- Purpose: shows type, ratio, power, voltage, frequency and capacitor of a small gearmotor for as long as it runs. A fitter reads it from above, with the motor bolted in.
- Seat: the top of a painted, die-cast gear case. The barrel's radius is about 44.25 mm and narrows to the rear by 0.7° a side.
- Free length: from 15.5 to 37 mm behind the mounting face. Mounting lugs lie ahead of it and a joint that must open lies behind.
- Height: nothing may stand more than 45 mm from the axis.
- Surroundings: indoor machines, a warm housing, some oil and wiping. No mechanical load.
- 3,000 a year.

The text has to outlast oil and wiping on a warm housing, so the plate is thin aluminium sheet, 1050-H14, cut, rolled and painted.

At 0.3 mm thick it stands 44.55 mm from the axis, inside the 45 mm limit. It is rolled to the barrel's 44.25 mm radius beforehand; a flat strip would keep pulling its ends off the glue.

The width of 19.5 mm uses most of the 21.5 mm between lugs and joint and leaves the joint free to open. An arc of 98° gives 44.25 × 1.71 = 76 mm of length for the text, centred on top. The barrel's 0.7° lean is small enough for a plain cylindrical strip to follow, so no conical blank is needed. It has no holes, since glue carries its small weight.

CAD program (CadQuery, mm):

```python
"""Rating plate.

z runs to the rear from the plate's front edge, which lies LABEL_AT behind the mounting face. The arc begins on +x; on the motor its middle is on top.
"""

from math import radians, tan
import cadquery as cq

STOCK = 0.5  # on the machined faces of die castings
DRAFT = 2
CASE_D = 88
CASE_L = 37
CASE_DRAFT = 0.7
LABEL_AT, LABEL_W, LABEL_T, LABEL_ARC = 17, 19.5, 0.3, 98


def lean(depth, angle=DRAFT):
    """How far a drafted wall leans over its depth."""
    return depth * tan(radians(angle))


LABEL_R = CASE_D / 2 + lean(CASE_L + STOCK - LABEL_AT, CASE_DRAFT)

label = (
    cq.Workplane("XZ")
    .moveTo(LABEL_R, 0)
    .rect(LABEL_T, LABEL_W, centered=False)
    .revolve(LABEL_ARC, (0, 0, 0), (0, 1, 0))
)

result = label
```
